Please design the cap that closes the rear of a small wing servo and houses its circuit board. 3,000 a year.

Datum: the centre of the joint face with the middle case, whose outline is 23 × 8 mm with R0.8 corners. x runs along the 23 mm; depth runs rearward, 5 mm at most.

- Motor can, 6 mm across, passes right through at x 7.65. It sheds up to 0.85 W and should lose heat to the cap.
- Dowel, 1 mm, at x -10.5, stands 2.3 mm out of the case.
- Four M1.2 screws arrive at x ±10.4, y ±2.9 and reach 2 mm past the joint.
- Board, 13.5 × 6.8 × 0.8 mm with R1.1 corners, centred at x -2.65. Its rear face is at depth 1.7, with 2 mm of parts behind it and a 0.1 mm insulating film on the cap's floor.
- Lead grommet at x -8: groove 4.5 × 2.1 mm, for a 0.6 mm wall.
- Two 0.7 mm motor wires enter from behind at x 3.1, y ±0.9.

Heat and thin walls settle the material: 6061-T6, milled from both sides. Around the board only 0.55 mm is left each side, and the wall between its room and the motor is under 0.5 mm.

The cap is 4.5 mm deep. The board rests on two ledges 1.7 mm below the joint; under them a 6 mm wide room goes down to a 0.6 mm floor, which is what the grommet's groove needs. That leaves 2.2 mm behind the board, for 2 mm of parts and the 0.1 mm film. Pocket corners are R1.1, so a cutter can make them and the board drops in.

The motor's bore is 6.05 mm, close enough for a thin film of heat paste. It also locates the cap, together with a 1.02 mm dowel hole, 2.5 mm deep. The screw holes are threaded 2.6 mm deep and drilled to 3.3 mm, so the screws don't bottom. The motor wires' holes are 0.9 mm, countersunk 0.15 mm outside and chamfered 0.1 mm inside, which leaves 0.35 mm of straight hole in the floor. With the countersink alone, the inner edge would be sharp and could cut the insulation.

The part in CadQuery (millimetres):

```python
"""Rear cap. z = 0 is its outer rear face and z runs forward to the joint face at 4.5, so the brief's depth is 4.5 - z."""

import cadquery as cq

OUTPUT_X = -5.85
CASE_LONG, CASE_THICK, CASE_EDGE_R, EDGE_BREAK = 23, 8, 0.8, 0.15
CAP_HIGH = 4.5
SCREW_X = 10.4
SCREW_Y = 2.9
SCREW_D = 1.2
SCREW_PITCH = 0.25
TAP_DEEP = 2.6
TAP_DRILL_DEEP = 3.3
ROOM_FROM, ROOM_TO, ROOM_WIDE, LEDGE_WIDE, LEDGE_DEEP, ROOM_R, CAP_WALL = -9.45, 4.15, 6, 6.9, 1.7, 1.1, 0.6  # the board's room
DOWEL_X, DOWEL_D, DOWEL_LONG, DOWEL_SEAT = 10.5, 1, 4, 1.7  # ISO 2338; the dowel and the motor's can place the cap
BORE_LEAD = 0.2
MODULE = 0.3
WHEEL_TEETH, PINION_TEETH, LAST_PINION_TEETH = 22, 7, 10
PIN_SLIP = 0.02
PIN_ROOM = 0.2
CENTRES, LAST_CENTRES = MODULE * (WHEEL_TEETH + PINION_TEETH) / 2, MODULE * (WHEEL_TEETH + LAST_PINION_TEETH) / 2
SECOND_PIN_X = OUTPUT_X + LAST_CENTRES
FIRST_PIN_X = SECOND_PIN_X + CENTRES
MOTOR_X = FIRST_PIN_X + CENTRES
MOTOR_BORE_D = 6.05
LEAD_X = -8
MOTOR_WIRE_X = 3.1
MOTOR_WIRE_Y = 0.9
MOTOR_WIRE_HOLE_D = 0.9
MOTOR_WIRE_MOUTH_R = MOTOR_WIRE_HOLE_D / 2 + 0.1  # a 0.1 mm chamfer on the inner edge, to spare the insulation
GROMMET_WIDE = 2.1
GROMMET_LONG = 4.5
SCREW_PLACES = [(a * SCREW_X, b * SCREW_Y) for a, b in ((1, 1), (-1, 1), (-1, -1), (1, -1))]
ROOM_X, ROOM_LONG = (ROOM_FROM + ROOM_TO) / 2, ROOM_TO - ROOM_FROM
DOWEL_HOLE_DEEP = DOWEL_LONG - DOWEL_SEAT + PIN_ROOM

MOTOR_PADS = [(MOTOR_WIRE_X, k * MOTOR_WIRE_Y) for k in (1, -1)]

cap = (
    cq.Workplane("XY")
    .box(CASE_LONG, CASE_THICK, CAP_HIGH, centered=(True, True, False))
    .edges("|Z")
    .fillet(CASE_EDGE_R)
    .faces("<Z")
    .chamfer(EDGE_BREAK)
)

for wide, deep in ((LEDGE_WIDE, LEDGE_DEEP), (ROOM_WIDE, CAP_HIGH - CAP_WALL)):
    room = (
        cq.Workplane("XY", origin=(ROOM_X, 0, CAP_HIGH - deep))
        .box(ROOM_LONG, wide, deep, centered=(True, True, False))
        .edges("|Z")
        .fillet(ROOM_R)
    )
    cap = cap.cut(room)

# the leads' grommet slot and the motor's wire holes, from the rear face
cap = (
    cap.faces("<Z")
    .workplane(origin=(0, 0, 0))
    .pushPoints([(LEAD_X, 0)])
    .slot2D(GROMMET_LONG, GROMMET_WIDE, 90)
    .cutBlind(-CAP_WALL)
    .faces("<Z")
    .workplane(origin=(0, 0, 0))
    .pushPoints(MOTOR_PADS)
    .cskHole(MOTOR_WIRE_HOLE_D, MOTOR_WIRE_HOLE_D + 2 * EDGE_BREAK, 90, CAP_WALL)
)

# the wire holes' inner mouths, from the room's floor
cap = (
    cap.copyWorkplane(cq.Workplane("XY", origin=(0, 0, CAP_WALL)))
    .pushPoints(MOTOR_PADS)
    .cskHole(MOTOR_WIRE_HOLE_D, 2 * MOTOR_WIRE_MOUTH_R, 90, CAP_WALL)
)

# the motor's bore, the dowel's reamed blind hole with its lead-in, and the tapped holes, from the joint face
cap = (
    cap.faces(">Z")
    .workplane(origin=(0, 0, 0))
    .pushPoints([(MOTOR_X, 0)])
    .cskHole(MOTOR_BORE_D, MOTOR_BORE_D + 2 * BORE_LEAD, 90)
    .faces(">Z")
    .workplane(origin=(0, 0, 0))
    .pushPoints([(-DOWEL_X, 0)])
    .cskHole(DOWEL_D + PIN_SLIP, DOWEL_D + PIN_SLIP + 2 * BORE_LEAD, 90, DOWEL_HOLE_DEEP)
    .faces(">Z")
    .workplane(origin=(0, 0, 0))
    .pushPoints(SCREW_PLACES)
    .cboreHole(SCREW_D - SCREW_PITCH, SCREW_D, TAP_DEEP, TAP_DRILL_DEEP)
)

result = cap
```
